A robot link bolts to this turning cover, which also holds the front end of the reducer's 5,600 rpm shaft. Heights run forward from the cover's rear edge.

- Gear ring behind it: 85 mm outside; its flat front face is at 3 mm and holds an O-ring between 67.5 and 70.5 mm diameter.
- Flexing gear: 62.6 mm across, bent 0.4 mm a side, ends at 2.5 mm. Keep clear and leave room for grease.
- Ball bearing 40 x 52 x 7 mm, from 1 to 8 mm, thrust 130 N forward. Its inner ring, 44.2 mm outside, must run free.
- A flexible bearing's outer ring, about 56.5 mm inside at its narrowest, ends at 1.5 mm.
- Shaft seal 38 x 45 x 5 mm, fitted from the front; the shaft ends at 14.5 mm.
- Link: 60 mm bore, 7 mm deep; load 3,900 N and 258 N m.
- On 77 mm: sixteen M4 bolts, and four M3 cap screws sunk below the link's face.
- 3,000 a year.

A flange, a boss and an inner lip make a stepped shape that suits a forging in C45, turned on both sides where it mates.

The flange is 90 mm across and 8.5 mm thick. Its 3 mm skirt fits over the gear ring. The 60 mm boss stands 6 mm high, so it centres the link without reaching the bottom of its bore. Skirt and bearing seat are turned in one chucking, so the shaft runs true to the gear.

The bearing starts deeper than the gear ring's face. A lip therefore carries its seat back to 1.5 mm; less a 0.3 mm lead-in, it supports 6.2 of the bearing's 7 mm. The lip's outside is as forged with 5° of draft, and at 55 mm it clears the flexible bearing. Round it, a pocket 1 mm deep stays as forged; it holds grease and leaves 1.5 mm before the flexing gear.

The bearing's shoulder starts at 48.5 mm, with a 0.3 mm relief inside it, so the inner ring runs free. Counterbores 3.2 mm deep hide the 3 mm screw heads.

CAD program (CadQuery, mm):

```python
"""Front cover."""

import math
import cadquery as cq

EDGE = 0.5  # chamfer of outside edges
LEAD_IN = 0.3  # chamfer at the mouths of the skirt and of both seats
HOLE_EDGE = 0.2  # chamfer of holes
BOLT_HOLE = 4.5  # ISO 273 clearance for M4
OUTPUT_PCD, OUTPUT_BOLTS = 77, 16
SCREWS = 4
SCREW_HOLE = 3.4  # ISO 273 clearance for M3
FRONT_SINK_D, FRONT_SINK = 6, 3.2  # for an ISO 4762 M3 head
FRONT_SCREW_START = 45  # degrees from the X axis; each screw stands midway between two bolts
OUTPUT_BOLT_START = FRONT_SCREW_START + 180 / OUTPUT_BOLTS
BEARING_OD = 52
SHAFT_SEAL_OD = 45
SEAL_SINK = 0.3
SEAL_W = 5
SEAL_SEAT = SEAL_W + SEAL_SINK
HUB_DRAFT = 5
SEAL_STOP_D, SEAL_STOP_W = 41, 0.9  # the lip that the seal is pressed against
RING_RELIEF_D, RING_RELIEF = 48.5, 0.3  # keeps the cover off the bearing's inner ring
SPLINE_D = 85
FLANGE_D, FLANGE_W = 90, 8.5
SKIRT = 3  # of the flange, over the gear ring
PILOT_D, PILOT_H = 60, 6
PILOT_FILLET = 0.4  # at the foot of the boss
POCKET_D, POCKET_DEPTH = 66, 1  # grease room before the teeth, left as forged
LIP_D, LIP_H, LIP_FILLET = 55, 1.5, 1.5  # carries the bearing's seat on toward the flexible bearing; its outside stays as forged
LIP_FOOT_D = LIP_D + 2 * (LIP_H + POCKET_DEPTH) * math.tan(math.radians(HUB_DRAFT))
COVER_H = FLANGE_W + PILOT_H
COVER_STOP = COVER_H - SEAL_SEAT - SEAL_STOP_W
COVER_SHOULDER = COVER_STOP - RING_RELIEF


def section(*corners):
    """Half the section of a turned piece, through corners given as (diameter, z)."""
    return cq.Workplane("XZ").polyline([(d / 2, z) for d, z in corners]).close()


def rims(*places):
    """A filter for the round edges at (diameter, z)."""
    return lambda edge: edge.geomType() == "CIRCLE" and any(
        abs(2 * edge.radius() - d) + abs(edge.Center().z - z) < 1e-4 for d, z in places)


pocket, lip, seal_floor = SKIRT + POCKET_DEPTH, SKIRT - LIP_H, COVER_H - SEAL_SEAT
cover = (
    section((SPLINE_D, 0), (FLANGE_D, 0), (FLANGE_D, FLANGE_W), (PILOT_D, FLANGE_W), (PILOT_D, COVER_H),
            (SHAFT_SEAL_OD, COVER_H), (SHAFT_SEAL_OD, seal_floor), (SEAL_STOP_D, seal_floor), (SEAL_STOP_D, COVER_STOP),
            (RING_RELIEF_D, COVER_STOP), (RING_RELIEF_D, COVER_SHOULDER), (BEARING_OD, COVER_SHOULDER),
            (BEARING_OD, lip), (LIP_D, lip), (LIP_FOOT_D, pocket), (POCKET_D - 2 * POCKET_DEPTH, pocket),
            (POCKET_D, SKIRT), (SPLINE_D, SKIRT))
    .revolve(360, (0, 0), (0, 1))
    .edges().filter(rims((LIP_FOOT_D, pocket))).fillet(LIP_FILLET)
    .edges().filter(rims((PILOT_D, FLANGE_W))).fillet(PILOT_FILLET)
    .edges().filter(rims((FLANGE_D, 0), (FLANGE_D, FLANGE_W), (PILOT_D, COVER_H))).chamfer(EDGE)
    .edges().filter(rims((SPLINE_D, 0), (SHAFT_SEAL_OD, COVER_H), (BEARING_OD, lip))).chamfer(LEAD_IN)
)

front = cq.Workplane("XY", origin=(0, 0, FLANGE_W))
cover = (
    cover.copyWorkplane(front)
    .polarArray(OUTPUT_PCD / 2, OUTPUT_BOLT_START, 360, OUTPUT_BOLTS)
    .cskHole(BOLT_HOLE, BOLT_HOLE + 2 * HOLE_EDGE, 90)
)
cover = (
    cover.copyWorkplane(front)
    .polarArray(OUTPUT_PCD / 2, FRONT_SCREW_START, 360, SCREWS)
    .cboreHole(SCREW_HOLE, FRONT_SINK_D, FRONT_SINK)
    .copyWorkplane(front)
    .polarArray(OUTPUT_PCD / 2, FRONT_SCREW_START, 360, SCREWS)
    .cskHole(SCREW_HOLE, FRONT_SINK_D + 2 * HOLE_EDGE, 90)
)

result = cover
```
